- One of two gripper fingers. It has no drive of its own, and its partner turns it the opposite way at equal speed.
- Datum: this jaw's pivot, an M3 screw; x along the finger, y toward the partner; mm.
- Partner: pivot at (0, 18). Its teeth are those of an eight-tooth wheel of module 2.25. With the fingers parallel, a tooth space faces this jaw on the line of centres. Its finger reaches 38 along x.
- Travel: from 1.7° past parallel, where the tips meet, to 75° open.
- It must hold a smooth 25 mm wooden block of 9 g.
- Load: 0.45 N near the tip, and so 1.7 N on a tooth.
- The screw's head is the only thing that keeps the jaw on its plate.
- 3,000 a year, at toy-like cost.

Finger and gear are one outline, so a laser cuts both from 3 mm acrylic, and no gear needs to be bought or fixed on.

Teeth stand every 45° round a 7 mm root radius, with tips at 10.6 mm. There are seven, since the finger takes the eighth place. One points straight at the partner when the fingers are parallel, to fill its tooth space. The flanks are thinned to leave some backlash. A tooth is about 3.2 mm thick at its root: 1.7 N at the tip gives 1.7 × 3.6 / (3 × 3.2² / 6) = 1.2 MPa.

The finger is 7.5 mm wide and 38 long, like the partner's. Its tip leans in to y 7.8, so that the tips meet just past parallel. Three serrations, 0.8 mm deep, are for thin pieces. On the 25 mm block the fingers stand about 22° open, and only the innermost crest of each touches it, at x 28.1. Friction holds it there: at a coefficient of 0.2, two fingers carry 2 × 0.2 × 0.45 = 0.18 N, twice its weight of 0.09 N. The palm behind them has two shallow notches.

The pivot hole is 3.2 mm and turns freely on the screw.

The model, in CadQuery:

```python
"""Idle jaw."""

import cadquery as cq

T = 3  # the jaw's thickness, measured for each batch of sheet, which may be 2.8 to 3.2
CLEAR = 3.2  # an M3 screw turns freely
CLAW_HALF = 12
CLAW_FRONT = 34
CLAW_R = 3
JAW_PIVOT = cq.Vector(CLAW_FRONT - CLAW_R, CLAW_HALF - CLAW_R)
JAW_L = 38
JAW_W = 7.6
JAW_HEEL = 25.8
JAW_TIP = 7.8
JAW_TEETH = 8
JAW_ROOT_R = 7
JAW_TIP_R = 10.6
TOOTH_FLANK = [(6.5, -1.5), (JAW_PIVOT.y, -1.65), (10.4, -1)]  # root, pitch circle, tip; 0.3 of backlash
SERRATIONS, SERRATION_PITCH, SERRATION_DEPTH = 3, 3.3, 0.8
PALM_Y, PALM_END, RIB_W, RIB_H = 3.7, 24.2, 2.4, 0.5
PALM_NOTCHES = (20.3, 13.7)


def jaw_outline(first_tooth, teeth, marks, height):
    """A finger along x that grips toward +y, on a gear of module 2.25."""
    root, pitch, tip = TOOTH_FLANK
    other_root, other_pitch, other_tip = [(x, -y) for x, y in TOOTH_FLANK]
    tooth = (
        cq.Workplane("XY")
        .moveTo(*root)
        .threePointArc(pitch, tip)
        .threePointArc((JAW_TIP_R, 0), other_tip)
        .threePointArc(other_pitch, other_root)
        .close()
        .val()
    )
    turns = [
        cq.Location(cq.Vector(0, 0, 0), cq.Vector(0, 0, 1), first_tooth + k * 360 / JAW_TEETH)
        for k in range(teeth)
    ]
    serration = [(JAW_L - k * SERRATION_PITCH / 2, JAW_TIP - SERRATION_DEPTH * (k % 2)) for k in range(2 * SERRATIONS + 1)]
    ribs = [point for x in marks for point in ((x + RIB_W / 2, PALM_Y), (x, PALM_Y + height), (x - RIB_W / 2, PALM_Y))]
    finger = [
        (0, -JAW_W / 2),
        (JAW_HEEL, -JAW_W / 2),
        (JAW_L, JAW_TIP - 0.5),
        *serration,
        (PALM_END, PALM_Y),
        *ribs,
        (0, PALM_Y),
        (0, -JAW_W / 2),
    ]
    return (
        cq.Sketch()
        .circle(JAW_ROOT_R)
        .push(turns)
        .face(tooth)
        .reset()
        .polygon(finger)
        .circle(CLEAR / 2, mode="s")
        .clean()
    )


jaw = cq.Workplane("XY").placeSketch(jaw_outline(360 / JAW_TEETH, 7, PALM_NOTCHES, -RIB_H)).extrude(T)

result = jaw
```
